Each rear arm of a drone carries a hanging radio antenna, and we need its holder: 600 a year. The arm is a carbon tube of 18 mm outside diameter. Your part can be slid on from the tube's open end before the motor is mounted, and stays there for good.

The antenna has a round, slightly soft barrel, 9.5 mm across over a length of 22.5 mm, with a chamfer that narrows its inner end to 8.5 mm. It lies parallel to the tube, its axis 15 mm below the tube's. The rest of the antenna, some 120 mm long, hangs down from the barrel's outer end. It weighs 9 g. Customers must be able to pull it out and push in a new one without tools, yet it mustn't creep out under the motors' vibration. The part sits in the propeller's wash, in sun and rain, and close to the antenna, so it mustn't disturb the radio.

A holder next to an antenna should not be metal, and this one has to spring. PA12 does both. The shape is one profile, 16 mm long, and 600 a year can be printed in powder without a mould.

The upper part is a closed ring with an 18.3 mm bore. It leaves 0.15 mm all round for glue, more than a machined seat would need, because printed bores vary. Its wall is about 1 mm; a closed, bonded ring needs no more.

Below it hangs a clip with a 9 mm bore, 15 mm under the tube's axis. The 9.5 mm barrel opens it by half a millimetre, and a 3 mm slit at the bottom lets the 1.7 mm walls spring. That grip holds the antenna against vibration and still lets a hand pull it out lengthwise. Fillets of 4 mm lead from the ring into the clip.

The model, in build123d:

```python
"""Antenna bracket. The tube's axis is z, with the bracket's middle at z = 0; y points up."""

from build123d import *

GLUE = 0.1  # on diameter, round a tube bonded into a machined seat; this printed ring has three times as much
TUBE_D = 18
BRACKET_L = 16
BRACKET_D = 20.4
BRACKET_W = 12.4
ANTENNA_DROP = 15
ANTENNA_BARREL, BRACKET_GRIP, BRACKET_SLIT = 9.5, 0.5, 3  # the slit bracket springs round the barrel

with BuildPart() as bracket:
    with BuildSketch() as section:
        Circle(BRACKET_D / 2)
        SlotCenterPoint((0, -ANTENNA_DROP / 2), (0, -ANTENNA_DROP), BRACKET_W)
        fillet([v for v in section.vertices() if -BRACKET_D / 2 < v.Y < -1], 4)
        Circle((TUBE_D + 3 * GLUE) / 2, mode=Mode.SUBTRACT)
        with Locations((0, -ANTENNA_DROP)):
            Circle((ANTENNA_BARREL - BRACKET_GRIP) / 2, mode=Mode.SUBTRACT)
            Rectangle(BRACKET_SLIT, BRACKET_W, align=(Align.CENTER, Align.MAX), mode=Mode.SUBTRACT)
    extrude(amount=BRACKET_L / 2, both=True)

result = bracket.part
```
